- Holds the track beam of a crawler mower at a fixed distance from the frame's side plate; seven work together on each side.
- Datum: the side plate's outer face. The beam's face lies 55 mm out, parallel to it.
- The plate is 5 mm thick steel with a 12.3 mm hole at each place.
- An M10 screw comes through the beam and reaches 17 mm into the part.
- Worst load: 1.7 kN across the beam end, in any direction. That is half the weight of a 350 kg machine landing on one post.
- The beam must come off and go back on in service.
- Wet, muddy surroundings.
- 4200 a year.

At 4200 a year this should come off the lathe with little work. I take 25 mm bright bar in S235, which welds well, and leave its outside as drawn. The bar is faced, tapped and parted off, and a second set-up turns the pilot.

The pilot is 12 mm across and 2 mm long. It drops into the plate's 12.3 mm hole and places the post for welding, without coming through the 5 mm plate. The shoulder sets the distance: 55 mm to the beam's face.

With 1.7 kN across the free end, the moment at the foot is 1.7 × 55 = 94 N m. A 25 mm round has a section modulus of 1534 mm³, so the steel sees about 61 MPa.

The M10 thread is 22 mm deep, 5 mm more than the screw needs, so the screw clamps the beam before it can bottom.

CAD program (CadQuery, mm):

```python
"""Post."""

import cadquery as cq

POST_D, POST_H = 25, 55
END_TAP = 22


def shaft_end(r, z, way=1, chamfer=1):
    """The chamfered end of a shaft with its M10 tapped hole, from the outside in."""
    return [
        (r, z - way * chamfer),
        (r - chamfer, z),
        (5, z),
        (5, z - way * END_TAP),
        (4.25, z - way * END_TAP),
        (4.25, z - way * (END_TAP + 4)),
        (0, z - way * (END_TAP + 6.5)),
    ]


POST_PILOT = 12
POST_PILOT_L = 2
height = POST_H

r = POST_D / 2
post = (
    cq.Workplane("XZ")
    .polyline([
        (0, -POST_PILOT_L),
        (POST_PILOT / 2 - 0.5, -POST_PILOT_L),
        (POST_PILOT / 2, 0.5 - POST_PILOT_L),
        (POST_PILOT / 2, 0),
        (r, 0),
        *shaft_end(r, height, chamfer=0.5),
    ])
    .close()
    .revolve(360, (0, 0, 0), (0, 1, 0))
)

result = post
```
